It holds a frameless motor's stator behind a robot joint's gear. Datum: the gear ring's rear face, rearward positive.

- Gear case: 85 mm bore round the datum face, ending at 3 mm. The rotor must run within 0.015 mm of the gear's centre.
- Sixteen screw heads, 7 mm wide and 4 mm high, stand on the datum face on a 75 mm circle, first at 0°.
- Four M3 threads in the gear case's end, on a 90.3 mm circle, first at 15°. Long screws come from behind.
- Front ball bearing 30 × 42 × 7, from 1.2 mm; a 33 mm hub turns in front of it.
- Stator: 85 mm diameter, 13 mm long, from 15.2 mm. Coils stand out 5.5 mm at each end, 80.6 mm across.
- End shield: seats at 34.7 mm, with an 85 mm pilot and three M2.5 screws on a 90.5 mm circle at 60, 180 and 300°.
- Room: 99 mm diameter.
- 2.5 Nm peak; stator heat must get out.
- 1,500 a year.

Bearing seat, stator bore and front pilot must share one axis, so the housing is turned. 6061-T6 leads the stator's heat outward.

The pilot keeps the rotor centred. A plain H7/g6 fit would let its play grow to 0.069 mm, which puts the rotor up to 0.035 mm off centre, where 0.015 mm is allowed. So each pilot is finish-turned to its own gear case's measured bore, with 0.01 to 0.02 mm of play; the model shows it at 84.99 mm, for a bore of exactly 85 mm. That is at most 0.01 mm off centre, and leaves 0.005 mm for the bearing seat, which is therefore finished in the same clamping as the pilot. Housing and gear case are then marked, and stay together as a pair. The front face sits on the gear ring. Sixteen pockets, 7.5 mm wide and 4.5 mm deep, clear the screw heads and leave 4.2 mm of the 8.7 mm front wall. The bearing is pressed into a 41.99 mm seat, behind a lip with a 38 mm opening for the hub.

The stator is bonded into an 85.05 mm bore and stands on a shoulder. In front of it the bore narrows to 82.6 mm, 1 mm clear of the coils all round.

The outside is 95.6 mm. Four 3.4 mm holes for the long screws run through the 5.3 mm wall, with about 0.9 mm left on either side. That is thin, but the screws load the housing lengthwise and the bonded stator backs it. Drilling them straight needs care. Three M2.5 threads, 7 mm deep, hold the end shield.

The model, in CadQuery:

```python
"""Large motor housing. The brief's datum, the gear ring's rear face, lies at z = 53.8 (motor_z); +z is rearward."""

import cadquery as cq

CLOSE = 0.01  # least play of the motor's front pilot, which is turned to its gear case's measured bore: H7/g6 would allow up to 0.069
RACE = 0.01  # interference of a bearing's pressed ring
BOND = 0.05  # play of a bonded seat
PITCH = {2: 0.4, 2.5: 0.45, 3: 0.5, 4: 0.7, 5: 0.8, 6: 1, 8: 1.25, 16: 1.5, 20: 1.5}
CLEAR = {2: 2.4, 2.5: 2.9, 3: 3.4, 4: 4.5, 5: 5.5, 6: 6.6, 8: 9}
HEAD = {2: 3.8, 2.5: 4.5, 3: 5.5, 4: 7, 5: 8.5, 6: 10, 8: 13}  # ISO 4762
CAP_ANGLES = (60, 180, 300)
SERVICE = 2.5  # thread of the cap, shield, standoff and plate screws
TIE_SCREW = 3
SPLINE_SINK = 4.5

bearing_z, bearing_width = 6, 16
gear_screw, tie_pcd, tie_count, tie_angle = 4, 90.3, 4, 15
spline_od, spline_width, spline_pcd, spline_count, cup_depth = 85, 10, 75, 16, 21.8
stator, stack, overhang, rim = 85, 13, 5.5, 2.2
motor_od, shield_pcd = 95.6, 90.5
front = (30, 42, 7)

# stations along the axis: z = 0 is the mouth of the joint's outer housing, whose cap lies toward +z
bearing_end = bearing_z + bearing_width
spline_z = bearing_end + cup_depth
motor_z = spline_z + spline_width
front_z = motor_z + 1.2
wall_z = front_z + front[2] + 0.5
stack_z = wall_z + 1 + overhang
shield_z = stack_z + stack + overhang + 1

# radii of the turned profile
pilot = (spline_od - CLOSE) / 2
cove = (stator - 2 * rim + 2) / 2
lip = (front[1] - 4) / 2
outside = motor_od / 2
stator_seat = (stator + BOND) / 2
bearing_seat = (front[1] - RACE) / 2

can = (
    cq.Workplane("XZ")
    .polyline([
        (lip, motor_z + 0.2), (lip + 0.2, motor_z),
        (pilot - 0.4, motor_z), (pilot, motor_z + 0.4),
        (pilot, motor_z + 3.5), (outside, motor_z + 3.5),
        (outside, shield_z - 0.3), (outside - 0.3, shield_z),
        (stator_seat + 0.3, shield_z), (stator_seat, shield_z - 0.3),
        (stator_seat, stack_z), (cove, stack_z),
        (cove, wall_z), (bearing_seat + 0.4, wall_z),
        (bearing_seat, wall_z - 0.4), (bearing_seat, front_z),
        (lip, front_z),
    ])
    .close()
    .revolve(360, (0, 0, 0), (0, 1, 0))
)

# room for the heads of the spline screws
can = (
    can.copyWorkplane(cq.Workplane("XY", origin=(0, 0, motor_z)))
    .polarArray(spline_pcd / 2, 0, 360, spline_count)
    .circle((HEAD[gear_screw] + 0.5) / 2)
    .cutBlind(SPLINE_SINK)
)

# The tie screws go in when the gear is closed, from behind through the motor's wall.
# The shield screws have blind threads, with the tap drill three pitches deeper.
can = (
    can.copyWorkplane(cq.Workplane("XY", origin=(0, 0, shield_z)))
    .polarArray(tie_pcd / 2, tie_angle, 360, tie_count)
    .hole(CLEAR[TIE_SCREW])
    .polarArray(shield_pcd / 2, CAP_ANGLES[0], 360, len(CAP_ANGLES))
    .hole(SERVICE, 7)
    .polarArray(shield_pcd / 2, CAP_ANGLES[0], 360, len(CAP_ANGLES))
    .hole(SERVICE - PITCH[SERVICE], 7 + 3 * PITCH[SERVICE])
)

result = can
```
